- Inner half of a walking toy dog's right hind leg; it carries the outer shells and the paw.
- Datum: x forward from the hip, y from the leg's seam toward the body, z up from the sole.
- Crank pin at x = 0, z = 59: 5.6 mm across, from y = 8.4 to 3.2, with a 7 mm washer on its end. It circles at 2 mm radius, about once a second.
- A fixed post, 4.5 mm across at x = 0, z = 70.5, reaches in to y = 5.1 and steers the leg.
- Body pads end at y = 7.97: 5 mm across at z = 46.5 and 8 mm at z = 71.3, both at x = 0.
- Outer shells, at the seam (x, z): 2.4 mm holes for the thigh (-12, 64), (13.5, 64) and 2.5 mm for the lower leg (-8, 23.6), (-8.4, 5.6); 2.2 × 8 mm screws at (10.5, 45), (-14, 13.8), driven from the body side into 4.3 mm spigots that stand 1 mm past the seam.
- The paw's 3 mm lug sits on the seam round the lowest hole. Two flats key it, 0.4 mm behind and 1.7 mm above the hole's centre.
- A child pulls the paw outward with 30 N.
- 100,000 a year.

The outward pull is the hard case. The leg levers on the upper pad, and with the pin up the washer carries 30 × 69.3 / 10.3 = 202 N. On the ring between the 5.8 mm bore and the 7 mm washer that is 17 MPa, which ABS stands.

The hip boss is 8.8 mm across and 4.95 mm long, so the leg keeps 0.25 mm of end play when the screw is tight. Upright ribs flank the boss and the slot, and a cross rib on each side ties them to the shell.

The slot is 4.75 mm wide and lets the post move 3 mm each way from the middle, for a throw of 2 mm. The flat face at y = 7.72 clears the pads by 0.25 mm.

Hip, lower leg and calf are one injection moulding, drawn along y, so no joint lies in the load path above the ankle. Its own pegs enter the outer shells, and the screw heads sit in wells on the body side, out of sight.

The web behind the knee, at z = 40 to 47.6, is cored from the seam: solid, it would be 4.4 mm deep beside walls of 1.5 mm, sink and hold up the cooling. The core leaves 1.3 mm at the back and on every side. The barrel of the half piston on the web, 5 mm across, is hollowed to 1.3 mm as well.

The model, in build123d:

```python
"""Hind leg right."""

import math
from functools import cache
from build123d import *

WALL = 1.5
GAP = 0.15  # between mouldings that meet
CEMENT = 0.05  # bond line
DRAFT = math.tan(math.radians(1))
CORE_DRAFT = math.tan(math.radians(0.6))  # ribs and deep bosses
RIM_THINNING = 0.85  # sculpted walls thin toward the rim, for the core's draft
SCREW_CLEAR = 2.4
SCREW_WELL = 4.8
BOSS_D, WELL_BOSS_D = 4.4, 7.2
SPIGOT, WELL_FLOOR = 1.0, 2.6
HIP_X, CRANK_Z = 28, 59
THROW = 2  # at the legs' upright position one diagonal pair is lifted by twice this, and the four paws are not level
GUIDE_Z = 70.5
GUIDE_D = 4.5
CRANK_PIN_D = 5.6
CRANK_OUT = 28
CRANK_PIN_LENGTH = 5.2
HIP_BOSS_D, HIP_RIB_X, HIP_RIB_FOOT = 8.8, 4, 43  # ribs in the leg flank its boss and its guide slot
ANKLE_Z = 5.6
DISC_D = 19
FRONT_KNEE = [[(-16.3, 51.4), (-13, 50), (-9.6, 45), (-8.4, 37.5)], (-2, 33), (-0.6, 26)]
HIND_KNEE = [[(-15, 48), (-10.4, 45.9), (-2.8, 42.8), (3.7, 39.7), (5.9, 32.4), (4.3, 25)]]
LEGS = {
    "front": dict(
        x=HIP_X, seam=38.5, thick=8.6, disc_z=59.6, ankle_x=2.6,
        thigh=((0.6, 78.6), (-9.6, 76), (-16.7, 69.3), (-19.2, 60), (-17.5, 50), (-14, 40), (-11.5, 29), (-8.5, 19), (-1, 14.5), (5.6, 19.5),
            (8.5, 27), (12.4, 34.5), (17.7, 45), (19.7, 57), (17.4, 68), (10.8, 75.7)),
        thigh_edge=[(-26, 54), *FRONT_KNEE, (26, 26), (26, 86), (-26, 86)],
        frame=[(-8.9, 37.6), (-2, 33), (-0.6, 26), (7.2, 26), (7.4, 23.8), (-1.3, 23.4), (-4.3, 21), (-1.2, 13.8), (4.8, 10.4), (6, 8), (6, 0), (0, 0),
            (-2.8, 4), (-3, 8.5), (-7.5, 12.5), (-8.2, 15.4), (-9.6, 20.6), (-12, 26), (-12, 33)],
        web=[[(-15.5, 50.9), (-13.1, 49.8), (-9.8, 44.9), (-8.6, 37.5)], (-8.8, 30), (-11.8, 30), (-14.2, 42)],
        pocket=[(-10.3, 27), (-5, 27), (-3.5, 24.6), (-6, 21.3), (-2.4, 12.8), (2, 9), (0, 7), (-6.6, 15.6)],
        hubs=((-5.5, 30, 10.4, 9.3), (2.6, ANKLE_Z, 9.2, 8.2), (-5.6, 10.2, 6.4, 6)),
        cover=((2, 33), (-5, 31), (-9, 23), (-8, 13), (-3, 5), (4, 2.5), (9.6, 6), (9.7, 13), (8.4, 22), (6.8, 30)),
        cover_edge=[(14, 24.1), (-1.3, 23.4), (-4.3, 21), (-1.2, 13.8), (4.8, 10.4), (7.5, 12.1), (10, 13.4), (14, 13.6)],
        cover_thick=7.3, cover_screw=(3.6, 17.6), thigh_screw=(4.5, 42), thigh_pegs=((-11.5, 63), (12.5, 63)),
    ),
    "hind": dict(
        x=-HIP_X, seam=36.4, thick=8, disc_z=62.2, ankle_x=-8.4,
        thigh=((0.8, 81), (-10.2, 78), (-17.6, 69.8), (-19.9, 58.7), (-17, 48.5), (-11.5, 39), (-7.5, 29), (-4, 20.5), (2.5, 18.5),
            (8.8, 24.5), (14.3, 32), (19.3, 43), (21.3, 53), (21, 62.5), (18.2, 71), (11.6, 78)),
        thigh_edge=[(-26, 52), *HIND_KNEE, (26, 25), (26, 88), (-26, 88)],
        frame=[(-9.5, 45.4), [(-2.8, 42.6), (0.9, 41.2), (3.5, 39.4), (5.7, 32.4), (4.1, 25)], (3.4, 23.4), (-3.2, 19.4), (-4.8, 10), (-5, 0), (-10.6, 0),
            (-12.6, 3), (-10, 9), (-9.8, 14.7), (-12.6, 20), (-12.1, 28), (-13.8, 31), (-9.3, 36)],
        web=[(-14.8, 47.6), (-10.4, 45.6), (-6, 43.8), (-6, 40), (-12.6, 41)],
        web_core=[(-13.1, 46.6), (-9.1, 44.9), (-9.1, 41.8), (-11.6, 42.2)],  # a leg wall away from the outside, the thigh's room and the pocket
        pocket=[(-7.8, 42.8), (-3.3, 41), (2.6, 38.2), (4.1, 32.4), (2.4, 24.6), (-4.6, 20.4), (-6.5, 7.5),
            (-8.5, 7.5), (-8.2, 15.2), (-10.4, 21), (-10.3, 29), (-7.6, 35.5)],
        hubs=((-8, 23.6, 11.2, 8.2), (-8.4, ANKLE_Z, 9.2, 8.2), (-13.2, 32.8, 5.8, 6), (1.3, 36, 7.2, 7.6)),
        cover=((-8.7, 31), (-13.7, 28.3), (-17.2, 23.3), (-18.5, 16), (-17.3, 8.7), (-13.3, 3.3), (-7, 3), (-3.5, 10), (-3, 20), (-4.3, 28)),
        cover_edge=[(-22, 30), (-22, 3), (-12.8, 3.2), (-10, 9), (-9.8, 14.7), (-12.6, 20), (-12.1, 28), (-13, 29)],
        cover_thick=6.8, cover_screw=(-14, 13.8), thigh_screw=(10.5, 45), thigh_pegs=((-12, 64), (13.5, 64)),
    ),
}
THIGH_EDGE = ((0, 0), (0.4, 0.33), (1.4, 0.62), (3.1, 0.82), (5.3, 0.92))  # how far in, at which share of the thickness
COVER_EDGE = ((0, 0), (0.25, 0.4), (1, 0.72), (2.3, 0.92), (3.8, 1))
FRAME_T, WEB_T, LEG_WALL, LEG_PEG_D, INNER_THINNER = 6.2, 4.4, 1.3, 2.4, 0.28
PAW_LUG_T = 3
ANKLE_BOSS_Y = PAW_LUG_T / 2 + 0.1
TOE_SPRING = {"front": 3, "hind": 0}  # degrees: the front soles rise to the claws, so that they roll and do not dig in as the leg goes back
LUG_TOP, LUG_HEEL = 1.7, 0.4  # from the ankle: the two faces that key the paw
AXES = {"X": Vector(1, 0, 0), "Y": Vector(0, 1, 0), "Z": Vector(0, 0, 1)}


def point(axis, u, v, h):
    """(u, v) of an outline that is seen along axis, at h on that axis."""
    return Vector({"X": (h, u, v), "Y": (u, h, v), "Z": (u, v, h)}[axis])


def runs_of(outline):
    return [item if isinstance(item, list) else [item] for item in outline]


def inset(outline, by):
    """The outline moved inward, corner by corner."""
    runs = runs_of(outline)
    flat = [(Vector(*p), 0 < k < len(run) - 1 or len(runs) == 1) for run in runs for k, p in enumerate(run)]
    spots = [p for p, _ in flat]
    hand = math.copysign(1, sum(a.cross(b).Z for a, b in zip(spots, spots[1:] + spots[:1])))
    moved = []
    for before, (p, smooth), after in zip(spots[-1:] + spots[:-1], flat, spots[1:] + spots[:1]):
        n1, n2 = (Vector(0, 0, hand).cross(d).normalized() for d in (p - before, after - p))
        q = p + ((n1 + n2).normalized() if smooth else (n1 + n2) / max(1 + n1.dot(n2), 0.3)) * by
        moved.append((q.X, q.Y))
    feed = iter(moved)
    return [[next(feed) for _ in run] for run in runs]


def wire(outline, h, axis="Y", like=None):
    """An outline as a closed wire. Curves take their spacing from like, so that the tiers of a loft match."""
    runs, edges = [[point(axis, *p, h) for p in run] for run in runs_of(outline)], []
    for run, pattern, following in zip(runs, runs_of(like or outline), runs[1:] + runs[:1]):
        if len(run) > 1:
            steps = [math.dist(a, b) for a, b in zip(pattern, pattern[1:])]
            edges.append(Edge.make_spline(run, parameters=[sum(steps[:k]) for k in range(len(run))]))
        edges.append(Edge.make_line(run[-1], following[0]))
    return Wire(edges)


def tiered(tiers, axis="Y"):
    """Straight faces between outlines: tiers are (h, outline)."""
    return Solid.make_loft([wire(outline, h, axis, tiers[0][1]) for h, outline in tiers], ruled=True)


def slab(outline, *tiers, axis="Y"):
    """One outline through tiers of (h, inset)."""
    return tiered([(h, inset(outline, by)) for h, by in tiers], axis)


def drafted(outline, start, end, by=0.0, axis="Y", draft=DRAFT):
    """An outline, inset by `by` at start, that narrows toward end; a negative draft widens it."""
    return slab(outline, (start, by), (end, by + abs(end - start) * draft), axis=axis)


def oblong(u0, u1, v0, v1):
    return [(u0, v0), (u1, v0), (u1, v1), (u0, v1)]


def block(x0, x1, y0, y1, z0, z1):
    return Solid.make_box(x1 - x0, y1 - y0, z1 - z0, Plane((x0, y0, z0)))


def slot(a, b, width, start, end, axis="Y", draft=-DRAFT):
    """A round-ended slot from a to b, which widens toward end."""
    a, b = Vector(*a), Vector(*b)
    along = (b - a).normalized()
    across, wires = Vector(-along.Y, along.X), []
    for h, r in ((start, width / 2), (end, width / 2 - abs(end - start) * draft)):
        p = [point(axis, q.X, q.Y, h) for q in (a + across * r, b + across * r, b + along * r, b - across * r, a - across * r, a - along * r)]
        wires.append(Wire([Edge.make_line(p[0], p[1]), Edge.make_three_point_arc(*p[1:4]), Edge.make_line(p[3], p[4]), Edge.make_three_point_arc(p[4], p[5], p[0])]))
    return Solid.make_loft(wires, ruled=True)


def turned(at, *profile, axis="Y"):
    """A round feature at (u, v). The profile is (diameter, h) from one end to the other; a list of three is an arc."""
    spot = lambda d, h: point(axis, at[0] + d / 2 * math.cos(1), at[1] + d / 2 * math.sin(1), h)
    runs = [[spot(*p) for p in run] for run in runs_of(profile)]
    runs = [[spot(0, runs_of(profile)[0][0][1])], *runs, [spot(0, runs_of(profile)[-1][-1][1])]]
    edges = []
    for run, following in zip(runs, runs[1:] + runs[:1]):
        if len(run) == 3:
            edges.append(Edge.make_three_point_arc(*run))
        if (run[-1] - following[0]).length > 1e-6:
            edges.append(Edge.make_line(run[-1], following[0]))
    return Solid.revolve(Face(Wire(edges)), 360, Axis(point(axis, *at, 0), AXES[axis]))


def post(at, d, tip, root, axis="Y"):
    """A boss or a bore of diameter d at tip, with draft toward root."""
    length = abs(root - tip)
    return turned(at, (d, tip), (d + 2 * length * (DRAFT if length < 14 else CORE_DRAFT), root), axis=axis)


def pin(at, d, root, tip, axis="Y"):
    """A short straight peg with a lead-in at its tip."""
    lead = math.copysign(0.3, tip - root)
    return turned(at, (d, root), (d, tip - lead), (d - 0.6, tip), axis=axis)


def seat(at, d, mouth, floor, axis="Y"):
    """A short straight hole with a lead-in at its mouth."""
    lead = math.copysign(0.25, floor - mouth)
    return turned(at, (d + 0.5, mouth - lead), (d + 0.5, mouth), (d, mouth + lead), (d, floor), axis=axis)


@cache
def net(rings, axis):
    """Points on a smooth surface through rings of (h, points), closer and more evenly spaced. Between rings it never overshoots."""
    rows = []
    for h, points in rings:
        curve = Edge.make_spline([point(axis, *p[:2], p[2] if len(p) > 2 else h) for p in points], periodic=True, parameters=list(range(len(points) + 1))).geom_adaptor()
        rows.append([c for k in range(2 * len(points)) for c in Vector(curve.Value(k / 2))])
    steps = [math.dist(a, b) for a, b in zip(rows, rows[1:])]
    rates = [[(v - u) / h for u, v in zip(a, b)] for a, b, h in zip(rows, rows[1:], steps)]
    inner = [[2 * p * q / (p + q) if p * q > 0 else 0 for p, q in zip(a, b)] for a, b in zip(rates, rates[1:])]
    ends = [[r * min(max((3 - s / r) / 2, 0.6), 1.5) if r else 0 for r, s in zip(rates[k], inner[k])] for k in (0, -1)]
    slopes, grid, count = [ends[0], *inner, ends[1]], [], 3 * len(rings) - 2
    for i in range(count):
        s, k = i * sum(steps) / (count - 1), 0
        while k < len(steps) - 1 and s > steps[k]:
            s, k = s - steps[k], k + 1
        t, h = s / steps[k], steps[k]
        row = [(1 + 2 * t) * (1 - t) ** 2 * a + t * (1 - t) ** 2 * h * p + t * t * (3 - 2 * t) * b + t * t * (t - 1) * h * q
            for a, b, p, q in zip(rows[k], rows[k + 1], slopes[k], slopes[k + 1])]
        grid.append([Vector(row[j : j + 3]) for j in range(0, len(row), 3)])
    return grid


@cache
def skin(rings, depth=0.0, axis="Y"):
    """A sculpted body from its open rim (the first ring) to its crown. With depth: the surface that far under it (over it, if negative), run on past the rim."""
    grid, up = net(rings, axis), AXES[axis]
    if depth:
        hand = math.copysign(1, sum(a.cross(b).dot(up) for a, b in zip(grid[0], grid[0][1:] + grid[0][:1])))
        moved = []
        for i, row in enumerate(grid):
            moved.append([])
            for j, p in enumerate(row):
                along = grid[min(i + 1, len(grid) - 1)][j] - grid[max(i - 1, 0)][j]
                q = p - (row[(j + 1) % len(row)] - row[j - 1]).cross(along).normalized() * (hand * depth * (RIM_THINNING if i == 0 and depth > 0 else 1))
                if i == 0:
                    q += along * ((p - q).dot(up) - min(abs(depth), 0.5)) / along.dot(up)
                elif i == len(grid) - 1:
                    q += up * ((p - q).dot(up) - depth)
                moved[-1].append(q)
        grid = moved
    return Solid.make_loft([Wire([Edge.make_spline(row, periodic=True, parameters=list(range(len(row) + 1)))]) for row in grid])


def one(shapes):
    """The result of a boolean as one shape."""
    return Compound(list(shapes)) if isinstance(shapes, list) else shapes


def common(body, *others):
    for other in others:
        body = one(body.intersect(other))
    return body


def less(body, *tools):
    return one(body.cut(*tools))


def joined(body, *others):
    return one(body.fuse(*others))


def well(at, out):
    """The seat of the spigot, a floor that the screw clamps on it, and the way for its head."""
    return turned(at, (BOSS_D + 0.6, -1), (BOSS_D + 0.6, 0), (BOSS_D + 0.1, 0.3), (BOSS_D + 0.1, SPIGOT), (SCREW_CLEAR, SPIGOT), (SCREW_CLEAR, WELL_FLOOR),
        (SCREW_WELL, WELL_FLOOR), (SCREW_WELL + 2 * out * CORE_DRAFT, out))


def pillow(outline, thick, edge, crown=None, depth=0.0):
    """A half shell that rolls over from its outline, or the surface at a depth under it; with crown, it rises on to a disc at that height."""
    rim, top = depth * RIM_THINNING, thick - depth
    rings = [(top * share or -min(depth, 0.3), tuple(inset([list(outline)], rim + by * (1 - rim / edge[-1][0] / 1.5))[0])) for by, share in edge]
    if crown:
        thinning = lambda z: 1 - 0.12 * min(max((crown - 10 - z) / 25, 0), 1)
        rings = [(h, tuple((x, z, min(h, h * thinning(z))) for x, z in ring)) for h, ring in rings]
        turns = [math.pi / 2 + 2 * math.pi * k / len(outline) for k in range(len(outline))]
        rings.append((top, tuple((DISC_D / 2.3 * math.cos(t), crown + DISC_D / 2.3 * math.sin(t)) for t in turns)))
    return skin(tuple(rings))


def trimmed(shell, edge, hubs, depth, by):
    """A pillow inside its edge and clear of the hubs, or the room in it."""
    body = common(shell, drafted(edge, -1, 12, by + depth))
    return less(body, *(post(hub[:2], hub[2] + 2 * (by + depth), -1, 12) for hub in hubs))


def thigh_body(leg, depth=0.0, inner=False):
    thick, crown = ((leg["thick"] - INNER_THINNER) / THIGH_EDGE[-1][1], None) if inner else (leg["thick"], leg["disc_z"])
    return trimmed(pillow(leg["thigh"], thick, THIGH_EDGE, crown, depth), leg["thigh_edge"], () if inner else leg["hubs"][:1], depth, -0.6 if inner else GAP)


def cover_body(leg, depth=0.0, inner=False):
    return trimmed(pillow(leg["cover"], leg["cover_thick"], COVER_EDGE, depth=depth), leg["cover_edge"], leg["hubs"][:2], depth, -0.5 if inner else GAP)


def hub(x, z, d, h):
    """An ornamental joint: a barrel with a stepped cap."""
    return turned((x, z), (d, 0), (d - 0.25, h - 1.2), (d - 1.2, h - 0.6), (d * 0.6, h - 0.6), (d * 0.55, h), (d * 0.33, h), (d * 0.28, h - 0.4))


def shank_body(leg):
    """Half of the lower leg, with its hubs and the web behind the knee: grooved on a front leg, plain and with half a piston on a hind leg."""
    web = slab(leg["web"], (0, 0), (WEB_T - 0.5, 0.1), (WEB_T, 0.6))
    x, z = runs_of(leg["web"])[0][0]
    grooves = [drafted(oblong(x - 2, x + 8, z - k - 0.45, z - k + 0.45), WEB_T - 0.7, 9, draft=-DRAFT) for k in (4, 7, 10) if leg["x"] > 0]
    piston = [] if leg["x"] > 0 else [common(turned((-12.4, 0), (3.2, 34), (3.2, 38), (5, 38.6), (5, 45), axis="Z"), block(-20, 0, 0, 9, 30, 50))]
    return joined(slab(leg["frame"], (0, 0), (FRAME_T - 0.7, 0.1), (FRAME_T, 0.7)), less(web, *grooves) if grooves else web, *piston, *(hub(*h) for h in leg["hubs"]))


def shank_room(leg):
    hubs = [post(h[:2], h[2] - 2 * LEG_WALL - 0.3, min(h[3] - 2, FRAME_T + 0.4), -1) for h in leg["hubs"][:3]]
    return joined(drafted(leg["pocket"], -1, FRAME_T - LEG_WALL), *hubs)


def paw_gate(which, by=0.0):
    """Where the paw's lug enters the ankle."""
    x = LEGS[which]["ankle_x"]
    gate = drafted(oblong(x - LUG_HEEL - 0.08, x + 7, -1, ANKLE_Z + LUG_TOP + 0.1), -1, PAW_LUG_T / 2 + CEMENT - by, by)
    return gate.rotate(Axis((x, 0, ANKLE_Z), (0, -1, 0)), TOE_SPRING[which])


def guide_slot(start, end, by=0.0):
    spare = THROW + 1
    return slot((0, GUIDE_Z - spare), (0, GUIDE_Z + spare), GUIDE_D + 0.25 - 2 * by, start, end, draft=0)


@cache
def inner_leg(which):
    """The red inner half, from hip to ankle, drawn for a right leg: it rides on the crank pin and slides on the guide post."""
    leg = LEGS[which]
    pad, crank = leg["seam"] - CRANK_OUT - 0.1, (0, CRANK_Z)
    knee, ankle = (h[:2] for h in leg["hubs"][:2])
    bosses = [post(p, WELL_BOSS_D - 0.3, 0, 12) for p in (leg["thigh_screw"], leg["cover_screw"])]
    bosses += [post(crank, HIP_BOSS_D, pad - CRANK_PIN_LENGTH + 0.25, 12), *(post(p, LEG_PEG_D + 1, 0, 12) for p in leg["thigh_pegs"])]
    rib = lambda x0, x1, z0, z1: [drafted(oblong(*sorted((k * x0, k * x1)), z0, z1), 0.6, 12, draft=-CORE_DRAFT) for k in (-1, 1)]
    ribs = [*rib(HIP_RIB_X, HIP_RIB_X + 1, HIP_RIB_FOOT, 85), *rib(HIP_RIB_X + 0.5, 25, CRANK_Z - 0.5, CRANK_Z + 0.5)]
    with BuildPart() as shell:
        add([thigh_body(leg, inner=True), shank_body(leg), cover_body(leg, inner=True), post(crank, HIP_BOSS_D, pad, pad - 3)])
        for room in (less(thigh_body(leg, WALL, True), *ribs), shank_room(leg), cover_body(leg, LEG_WALL, True)):
            add(less(room, *bosses), mode=Mode.SUBTRACT)
        add(paw_gate(which), mode=Mode.SUBTRACT)
        if which == "hind":  # the web and the piston's barrel are hollow from the seam, so that they do not sink
            bore = 5 - 2 * LEG_WALL
            barrel = turned((-12.4, 0), (bore, 39.9), (bore, 43.7), axis="Z")
            for hollow in (drafted(leg["web_core"], -1, WEB_T - LEG_WALL), barrel):
                add(hollow, mode=Mode.SUBTRACT)
        add([pin(p, LEG_PEG_D, 0.5, -3) for p in leg["thigh_pegs"]])
        add([turned(p, (LEG_PEG_D - 0.7, -4), (LEG_PEG_D - 0.1, -3.7), (LEG_PEG_D + 0.04, step), (LEG_PEG_D + 1, step), (LEG_PEG_D + 1.3, FRAME_T + 0.8))
            for p, step in ((knee, 0), (ankle, ANKLE_BOSS_Y))])
        add([well(leg["thigh_screw"], 12), well(leg["cover_screw"], 12), seat(crank, CRANK_PIN_D + 0.2, pad, 0), guide_slot(2, 12)], mode=Mode.SUBTRACT)
    return shell.part


result = inner_leg('hind')
```
